The lower half of a toy robot's head hangs under a roof that carries a solar panel, hides the panel's leads and joins the head to the neck. With the ears' axis as zero (rearward, up), the roof's side walls stand 19.4 mm from the middle and its lowest inner face is at +8; a peg for a 3 mm hole comes through each wall on the ears' axis and reaches in to 15 mm from the middle, locking the halves. The eyes plug in from the front, where they seat at −12, with two pegs for 3 mm holes, 3.8 mm long, 9 mm either side at +1.4; the neck's hinge, a fork with a 3.3 mm gap on a 3.9 mm pin, whose two sprung pads, 4.2 mm across, rub in a 4 mm eye and hold the aim, lies at (13.5, −6.9), and two 8 mm contact barrels cross the rear at (24, 9). The head weighs 20 g and is aimed by hand; 200,000 a year.

An open tub suits all this: it hides the leads, and its rim slips inside the roof's walls with 0.2 mm on each side. Its walls and floor are about 1.4 mm thick.

The ear pegs lock the halves, so each side has a boss behind the wall, and a 3 mm hole through both, about 4.6 mm long. Two more bosses at the front take the eyes, with holes about 3.9 mm long. A bare 1.4 mm wall would give a peg too little to hold.

The rear wall is cut down to 4.4 mm above the ears' axis, which leaves 0.6 mm under the contact barrels; the rest of the rim rises to 7.8.

Below, a lug 3 mm thick with a 4 mm eye fits the neck's fork. It is moulded on, since every push on the head passes through it. ABS is tough enough for that. The tool is parted at the tub's widest line, and slides form the holes for ears, eyes and hinge pin.

CAD program (build123d, mm):

```python
"""Head base. The dark tub under the roof, with the tilt hinge's lug. x runs to the rear and z up from the ground; the ears' axis is at x = 0, z = 81.2."""

from build123d import *

HOLE = 4
WALL = 1.6
DRAFT = 1
PEG_D = 3
NECK_W = 16
LUG_T, LUG_R = 3, 3.7
TILT_X, TILT_Z = 13.5, 74.3
HEAD_REAR = 19.5
HEAD_EDGE = 90.2
BASE_Y, BASE_FRONT, BASE_BOTTOM, BASE_RIM = 19.2, -12, 78.3, 85.6
BASE_KNEE = ((11, BASE_BOTTOM), (21, 80.4), (25.5, BASE_RIM))
EYE_Y = 9
EYE_Z = 82.6
EAR_Z = 81.2
EAR_HOLE_L = 5.4
EYE_HOLE_L = 4.4
SIDES = (-1, 1)


def outline(*points):
    return Face(Wire.make_polygon(points))


def symmetric(*half):
    """An outline that is given by its right half, from the bottom up."""
    return outline(*half, *[(-x, y) for x, y in reversed(half)])


def lug(height, foot):
    """A hinge lug on z = 0, with its eye's centre at the given height."""
    with BuildPart() as eye:
        with BuildSketch(Plane.XZ):
            add(symmetric((foot / 2, 0), (LUG_R, height)))
            with Locations((0, height)):
                Circle(LUG_R)
            Rectangle(2 * foot, LUG_R, align=(Align.CENTER, Align.MAX), mode=Mode.SUBTRACT)
        extrude(amount=LUG_T, both=True)
        with BuildSketch():
            Rectangle(2 * foot, LUG_T + 0.1)
        extrude(amount=height + LUG_R + 1, taper=DRAFT / 2, mode=Mode.INTERSECT)
    return eye.part


def across(x, z, y=0):
    """A place whose z runs along -y."""
    return Location((x, y, z), (90, 0, 0))


def tub(rows):
    """A ruled body through level rectangles, each given as z, front, rear and half width."""
    return Solid.make_loft([Wire.make_polygon([(front, -y, z), (rear, -y, z), (rear, y, z), (front, y, z)]) for z, front, rear, y in rows], ruled=True)


(heel, _), (knee, knee_z), (rear, _) = BASE_KNEE
top, wall = HEAD_EDGE - 1.2, WALL - 0.2
with BuildPart() as base:
    add(tub([(BASE_BOTTOM, BASE_FRONT + 1.5, heel, BASE_Y - 0.8), (knee_z, BASE_FRONT + 0.1, knee, BASE_Y - 0.3), (BASE_RIM, BASE_FRONT, rear, BASE_Y), (top, BASE_FRONT + 0.1, HEAD_REAR + 0.6, BASE_Y - 0.1)]))
    add(tub([(BASE_BOTTOM + wall, BASE_FRONT + wall + 0.6, heel - 0.2, BASE_Y - wall - 0.5), (knee_z + 1.2, BASE_FRONT + wall + 0.1, knee - 0.8, BASE_Y - wall - 0.3),
             (BASE_RIM, BASE_FRONT + wall, rear - 1.9, BASE_Y - wall), (top + 1, BASE_FRONT + wall - 0.1, rear + 2, BASE_Y - wall + 0.1)]), mode=Mode.SUBTRACT)
    # the rear wall ends under the spring barrels
    with Locations((HEAD_REAR, 0, BASE_RIM)):
        Box(rear, 2 * (BASE_Y - wall), top, align=(Align.MIN, Align.CENTER, Align.MIN), mode=Mode.SUBTRACT)
    # bosses for the ears' and the eyes' pegs
    with BuildSketch(Plane.XY.offset(BASE_BOTTOM + 1.2)):
        with Locations(*[(0, side * (BASE_Y - 2.9)) for side in SIDES]):
            Rectangle(PEG_D + 2.6, 4)
        with Locations(*[(BASE_FRONT + 2.5, side * EYE_Y) for side in SIDES]):
            Rectangle(3, PEG_D + 2.6)
    extrude(amount=BASE_RIM - BASE_BOTTOM - 1.4, taper=DRAFT)
    with Locations(Location((TILT_X, 0, knee_z), (180, 0, 0))):
        add(lug(knee_z - TILT_Z, 2 * LUG_R + 0.6))
    with Locations(across(TILT_X, TILT_Z)):
        Cylinder(HOLE / 2, NECK_W, mode=Mode.SUBTRACT)
    for side in SIDES:
        with Locations(across(0, EAR_Z, side * BASE_Y)):
            Cylinder(PEG_D / 2, 2 * EAR_HOLE_L, mode=Mode.SUBTRACT)
        with Locations(Location((BASE_FRONT, side * EYE_Y, EYE_Z), (0, 90, 0))):
            Cylinder(PEG_D / 2, 2 * EYE_HOLE_L, mode=Mode.SUBTRACT)

result = base.part
```
